On top of a rope-hung robot's body, four braces from the frame's corners meet. This part joins them to the body's four pillars.

Datum: middle of the part's underside; everything repeats on four diagonals.
- Pillars: 10 mm spigots at 36 mm radius, standing on 14 mm shoulders at height 0 and ending at 22 mm, where 12 mm posts sit on them.
- Braces: 16 mm tubes with a 1.5 mm wall. Each ends at 72.1 mm radius, 6.8 mm up, and falls outward by 20°.
- Each brace has a 4.2 mm cross hole 15 mm from its end, square to the brace and in the diagonal's upright plane. An M4 screw comes down through it and also holds the roof, which rests 12 mm above the brace's axis.
- A 5 mm cable passes down the middle.
- Each brace pushes inward with up to 1.1 kN.
- Dry, warm, under a roof.
- 10 a year.

Four sockets and four screw holes are slanted by 20°, which would mean several set-ups on a mill. For ten a year I sinter it from PA12 in one piece.

- A 52 mm disc, 22 mm high, carries four arms 24 mm wide that slope with the braces.
- Each socket is 16.3 mm wide and 35 mm deep, with almost 4 mm of wall at the sides and above. The tube's end pushes on the socket's floor: 1100 N on 68 mm² is 16 MPa, which the nylon takes in compression.
- Below the brace the arm is deeper, 16 mm from the axis against 12 above, because a 6 mm long M4 insert sits there. The screw then pulls roof, brace and arm together without relying on a thread in nylon. The insert's hole is 5.6 mm wide, as a usual M4 melt-in insert needs: in a 5 mm hole, about 0.6 mm too tight, it wouldn't start squarely. If the insert's maker gives another size, that one holds.
- The pillar holes are 10.3 mm, and a 26 mm hole in the middle leaves the cable ample room.

The part in CadQuery (millimetres):

```python
"""Crown."""

import math
import cadquery as cq


FRAME = 920
CORNER_U = FRAME / math.sqrt(2)
STRUT_D = 16
STRUT_LENGTH = 590
STRUT_FALL = 20
STRUT_U, STRUT_Z, STRUT_BOLT = CORNER_U - 24, 81, 15  # the strut's outer end
SOCKET_PLAY = 0.3
PILLAR_U = 36
PILLAR_SPIGOT = 10
CROWN_Z, CROWN_TOP, CROWN_W, CROWN_SOCKET = 276, 298, 24, 35
CROWN_ABOVE = 12
CROWN_BELOW = 16
CLEAR = {2.5: 2.9, 3: 3.4, 4: 4.5, 5: 5.5, 6: 6.6}

CROWN_H = CROWN_TOP - CROWN_Z
SIN, COS = math.sin(math.radians(STRUT_FALL)), math.cos(math.radians(STRUT_FALL))
STRUT_TOP = (STRUT_U - STRUT_LENGTH * COS, 0, STRUT_Z + STRUT_LENGTH * SIN - CROWN_Z)

strut = cq.Plane(origin=STRUT_TOP, xDir=(COS, 0, -SIN), normal=(SIN, 0, COS))
strut_end = cq.Plane(origin=STRUT_TOP, xDir=(0, 1, 0), normal=(COS, 0, -SIN))


def flat(x, z):
    """A point of the strut's frame, in the crown's x and z."""
    point = strut.toWorldCoords((x, 0, z))
    return point.x, point.z


arm = (
    cq.Workplane("XZ")
    .polyline([
        (0, 0),
        (PILLAR_U + 10, 0),
        flat(0, -CROWN_BELOW),
        flat(CROWN_SOCKET, -CROWN_BELOW),
        flat(CROWN_SOCKET, CROWN_ABOVE),
        flat(-(CROWN_H - flat(0, CROWN_ABOVE)[1]) / SIN, CROWN_ABOVE),
        (0, CROWN_H),
    ])
    .close()
    .extrude(CROWN_W / 2, both=True)
    .faces(">X").edges("|Y").fillet(2)
)

pillar = cq.Workplane("XY").center(PILLAR_U, 0).circle((PILLAR_SPIGOT + SOCKET_PLAY) / 2).extrude(CROWN_H)
socket = cq.Workplane(strut_end).circle((STRUT_D + SOCKET_PLAY) / 2).extrude(CROWN_SOCKET)
bolt = (
    cq.Workplane(strut)
    .workplane(offset=-CROWN_ABOVE)
    .center(STRUT_BOLT, 0)
    .circle(CLEAR[4] / 2)
    .extrude(2 * CROWN_ABOVE)
)
# for the M4 melt-in insert
melt_in = cq.Workplane(strut).workplane(offset=-CROWN_BELOW).center(STRUT_BOLT, 0).circle(5.6 / 2).extrude(6)
arm = arm.cut(pillar).cut(socket).cut(bolt).cut(melt_in)

crown = cq.Workplane("XY").circle(52 / 2).extrude(CROWN_H)
for angle in range(45, 360, 90):
    crown = crown.union(arm.rotate((0, 0, 0), (0, 0, 1), angle))

result = crown.cut(cq.Workplane("XY").circle(26 / 2).extrude(CROWN_H))
```
